- Closes the front or the rear of a spraying drone's rectangular frame; one part must serve at both ends.
- Datum: the beam's middle, x along it, w up.
- A corner casting lies on the outer face at each end, with M6 through-bolts at x = ±100 and ±130, w = ±12.
- At the front, a housing bolts to the outer face with four M5 at x = ±45, w = ±12. At the rear, a cover uses the upper two.
- A cable bundle passes straight through at the datum and needs a 24 mm way.
- The corner castings fill the space beyond x = ±149.
- Worst load: the arms at both ends bend it upward with 189 N m.
- Wet with farm chemicals, and shaken by the rotors.
- 40,000 a year.

The bolts run right through, so a plain thin tube would crush under them. I extrude a closed section in 6061-T6, 50 mm high, 25 mm deep and 2.3 mm in the wall, with four inner webs of 1.6 mm. The webs stand at ±7.5 and ±16.5 mm, one on each side of both bolt rows. They leave 7.4 mm for the 6.6 mm holes and bear the bolts' pull.

The die makes all of that; each beam is then only sawn to 290 mm, drilled and anodised. The length leaves 4 mm to the casting at each end. All holes go through square to the same face, so one drilled pattern suits front and rear.

At the bolt holes, and again at the 24 mm cable hole, the net section is about 4,400 mm³: 189 N m / 4,400 mm³ = 43 MPa, low enough for the stress that gathers at the holes' edges.

The model, in CadQuery:

```python
"""Cross beam."""

import cadquery as cq

SIDES = (1, -1)
CLEAR = {5: 5.5, 6: 6.6}  # ISO 273 clearance holes
BEAM_W, BEAM_H, BEAM_WALL, BEAM_R = 25, 50, 2.3, 3
BEAM_WEB = 1.6
CROSS_WEBS = (7.5, 16.5)
CROSS_BEAM_HALF = 145
CROSS_BOLTS = [(x, s * 12) for x in (130, 100) for s in SIDES]  # x, w
COVER_BOLT_X, COVER_BOLT_W, HARNESS_HOLE = 45, 12, 24


def beam_cells(webs):
    """The webs run beside the rows of bolts and bear their pull."""
    inner, outer = webs
    half_web = BEAM_WEB / 2
    cells = [(-inner + half_web, inner - half_web)]
    for low, high in (
        (inner + half_web, outer - half_web),
        (outer + half_web, BEAM_H / 2 - BEAM_WALL),
    ):
        cells += [(low, high), (-high, -low)]
    return cells


length = 2 * CROSS_BEAM_HALF

tube = cq.Workplane("XY").box(length, BEAM_W, BEAM_H).edges("|X").fillet(BEAM_R)

for low, high in beam_cells(CROSS_WEBS):
    cell = (
        cq.Workplane("XY")
        .box(length, BEAM_W - 2 * BEAM_WALL, high - low)
        .edges("|X")
        .fillet(0.8)
        .translate((0, 0, (low + high) / 2))
    )
    tube = tube.cut(cell)

result = (
    tube.copyWorkplane(cq.Workplane("XZ", origin=(0, -BEAM_W / 2, 0)))
    .pushPoints([(s * x, w) for x, w in CROSS_BOLTS for s in SIDES])
    .hole(CLEAR[6])
    .pushPoints([(i * COVER_BOLT_X, j * COVER_BOLT_W) for i in SIDES for j in SIDES])
    .hole(CLEAR[5])
    .pushPoints([(0, 0)])
    .hole(HARNESS_HOLE)
)
```
